- This ring carries a cemented triplet lens inside a microscope objective. On test it is shifted sideways to sharpen the image, then fixed.
- Datum: the ring's rear face. Forward is toward the specimen.
- Barrel: 13 mm bore. Four 1.5 mm side holes, centred 1 mm ahead of the datum, admit the adjusting pins. Travel needed: 0.1 mm each way.
- Neighbours: flat-faced lens cells bear on it at 0 and 6.5 mm; they are 12.99 mm across behind and 12.8 mm ahead.
- Lens: 8.98 mm across and 6.3 mm thick, loaded from the front. Its rear face bulges backward at 26.5 mm radius, with its peak at 0.1 mm. At least 8 mm of that face must stay clear.
- The lens is bonded true to the ring's outside; no cutting afterwards.
- Load: 100 N along the axis.
- 5 to 40 C; stray light must be absorbed.
- Quantity: 20,000 a year.

The ring has to move sideways while its end faces keep the lens spacing, so its outside is loose and its faces do the locating. It is turned from C360 brass bar, with both faces finished, and blackened against stray light.

- **Outside, 12.8 mm:** in the 13 mm bore this gives the 0.1 mm of travel each way. 
- **Seat, 9 mm:** leaves the lens 0.02 mm of diametral play for adhesive and centring. A 0.15 mm lead-in helps the glass enter.
- **Ledge:** the opening is 8.2 mm, so the bulging rear face rests on the ledge's inner edge. Setting the ledge 0.42 mm from the rear face puts the lens's peak 0.1 mm inside the ring, where the next cell cannot touch it.
- **Length, 6.5 mm:** fills the space between the neighbours. The front face, the smaller one, bears over about 53 mm², so 100 N gives 1.9 MPa.

The part in CadQuery (millimetres):

```python
"""Triplet cell. Undersize, so that it can be centred through the side holes of body and barrel."""

import math
import cadquery as cq

TIP_Z = 49.2
EDGE = 0.2  # broken edges
CLEAR = 0.2  # between faces that must not locate
CELL_BORE = 13
NEST_FLOOR = 1.7
SHIM_T = 0.1
MENISCUS_L = 2
DOUBLET_L = 4.8
TRIPLET_L = 6.5
TRIPLET_SEAT, TRIPLET_APERTURE = 9, 8.2
SEAT_LEAD_IN = 0.15
TRIPLET = [(13.71, 8.7), (-8.04, 11.6), (7.44, 12.4), (-26.5, 15)]  # radius, depth
SHIM_Z = TIP_Z - NEST_FLOOR - SHIM_T
MENISCUS_Z = SHIM_Z - MENISCUS_L
DOUBLET_Z = MENISCUS_Z - DOUBLET_L
TRIPLET_Z = DOUBLET_Z - TRIPLET_L
FREE_D = CELL_BORE - CLEAR


def sag(radius, d):
    """How far a lens face lies behind its vertex at diameter d."""
    return radius - math.copysign(math.sqrt(radius**2 - (d / 2) ** 2), radius)


def ledge(group, aperture, cell_z):
    """Height in its cell of the ledge on which a lens group rests."""
    radius, depth = group[-1]
    return round(TIP_Z - depth - sag(radius, aperture) - cell_z, 2)


TRIPLET_LEDGE = ledge(TRIPLET, TRIPLET_APERTURE, TRIPLET_Z)

result = (
    cq.Workplane("XY")
    .circle(FREE_D / 2)
    .extrude(TRIPLET_L)
    .edges("%CIRCLE")
    .chamfer(EDGE)
    .faces(">Z")
    .workplane(origin=(0, 0, TRIPLET_L))
    .cboreHole(TRIPLET_APERTURE, TRIPLET_SEAT, TRIPLET_L - TRIPLET_LEDGE)
    .faces(">Z")
    .edges(cq.selectors.RadiusNthSelector(0))
    .chamfer(SEAT_LEAD_IN)
)
```
